A pipe clamp with a 315 mm bore must also hold 280 mm pipe. Design the half ring that reduces it; two make a ring.

Radii are from the pipe axis, widths from the clamp's mid-plane. The clamp half is 40 mm wide, with a central groove 12 mm wide and 2.7 mm deep in its bore. At the crest, an M6 thread starts at radius 160.7 and runs 14 mm outward. For smaller pipe, the next half ring lies in yours: 250 mm bore, 280 mm outside, with a central rib 11.8 mm wide and 2.5 mm high. One screw then passes through both.

Pipe may be 0.6% over size. The clamp halves can close 4 mm beyond the round position, and your ends must never meet. In a stall, one half carries 14 kN along the pipe. It should be light, as the whole set travels with the machine. Volume: 3,200 a year.

Thrust along the pipe should go through a shoulder, not the screw. So the outside has a central tongue, 11.8 × 2.5 mm, for the clamp's groove, and the bore has a groove 12 × 2.7 mm for the next insert.

On each side of that groove I cut four vees, 1.2 mm deep at 3 mm pitch. Only crests 0.6 mm wide are left to bite the pipe. Toward the split, the bore flares at 10° to 282.8 mm at its ends, so pipe 0.6% over size, 281.7 mm, still drops in.

Each end is milled 4 mm short of the axis; with the clamp fully closed, 4 mm remains between them. A 6.6 mm hole at the crest is counterbored 11 × 6.5 mm, which sinks the M6 head below the pipe.

A 17.5 mm wall, 38 mm wide, suits a gravity die in A356: light, and near to shape. The seats and teeth are then turned in pairs.

The part in CadQuery (millimetres):

```python
"""Insert 280."""

from math import radians, sin, tan
import cadquery as cq

SIDES = (-1, 1)  # of the mid-plane, along the pipe
EDGE = 0.5
CLEAR = {6: 6.6, 8: 9, 10: 11, 12: 13}
BORE_D = 315  # ISO 4427 pipe
MOUTH_W, MOUTH_ANGLE, MOUTH_FROM = 1.015, 10, 160  # seats from this size up flare to so many bores, so that a pipe 0.6% over its size drops in
EAR_W = 46
NIP = 4  # closing reserve: the upper seat's axis lies this far under its split face, so that the halves stand apart on any pipe
INSERT_BORES = (280, 250, 225, 200, 180, 160, 140, 125, 110, 90, 75)
INSERT_SEATS = dict(zip(INSERT_BORES, (BORE_D, *INSERT_BORES)))  # each lies in the next larger bore
INSERT_W, INSERT_SHORT = 38, NIP  # the ends of each half are milled this far short of its axis, and never meet
TOOTH_H, TOOTH_PITCH = 1.2, 3  # only the teeth's crests bite the pipe or bear the next insert
VEE_W, VEE_ROOT, VEE_FROM, VEE_COUNT = 2.4, 1, 7.8, 4  # the grooves between them, on each side of the bore
VEES = sorted(side * (VEE_FROM + k * TOOTH_PITCH) for side in SIDES for k in range(VEE_COUNT))
KEY_W, KEY_H, GROOVE_W, GROOVE_DEPTH = 11.8, 2.5, 12, 2.7  # tongue and groove
NEST_SCREW_D, NEST_SINK_D, NEST_SINK_DEPTH = 6, 11, 6.5  # one ISO 4762 screw passes through a whole nest, sunk in the innermost insert
NEST_HEADS = {bore: bore / 2 + NEST_SINK_DEPTH for bore in INSERT_BORES}  # radius under the head


def turned(*points):
    """Radius and height of a turned shape, to revolve about z."""
    return cq.Workplane("XZ").polyline(points).close().revolve(360, (0, 0, 0), (0, 1, 0))


def ring(bore, outside, length, start=0):
    return cq.Workplane("XY", origin=(0, 0, start)).circle(outside / 2).circle(bore / 2).extrude(length)


def mouth(bore):
    """The flats that flare a half bore on the +y side toward the split."""
    height = bore / 2 * sin(radians(MOUTH_ANGLE))
    bottom = MOUTH_W * bore / 2
    top = bottom - height * tan(radians(MOUTH_ANGLE))
    return (
        cq.Workplane("XY")
        .polyline([(-bottom, 0), (bottom, 0), (top, height), (-top, height)])
        .close()
        .extrude(EAR_W, both=True)
    )


def in_nest(r):
    """A place under the crest of a half on the +y side, with z toward the pipe's axis."""
    return cq.Workplane("XZ", origin=(0, r, 0))


bore = 280

r, seat = bore / 2, INSERT_SEATS[bore]
vee = turned((0, -VEE_W / 2), (r, -VEE_W / 2), (r + TOOTH_H, -VEE_ROOT / 2), (r + TOOTH_H, VEE_ROOT / 2), (r, VEE_W / 2), (0, VEE_W / 2))
half = (
    ring(bore, seat, INSERT_W, -INSERT_W / 2)
    .edges("%CIRCLE")
    .chamfer(EDGE)
    .union(ring(bore, seat + 2 * KEY_H, KEY_W, -KEY_W / 2))
    .cut(cq.Workplane("XY").cylinder(GROOVE_W, r + GROOVE_DEPTH))
)
for z in VEES:
    half = half.cut(vee.translate((0, 0, z)))
if bore >= MOUTH_FROM:
    half = half.cut(mouth(bore))
half = half.cut(cq.Workplane("XZ", origin=(0, INSERT_SHORT, 0)).rect(2 * seat, 2 * INSERT_W).extrude(seat))

head = in_nest(NEST_HEADS[bore])
half = half.cut(head.circle(NEST_SINK_D / 2).extrude(r))
half = half.cut(in_nest(NEST_HEADS[bore]).circle(CLEAR[NEST_SCREW_D] / 2).extrude(-r))

result = half
```
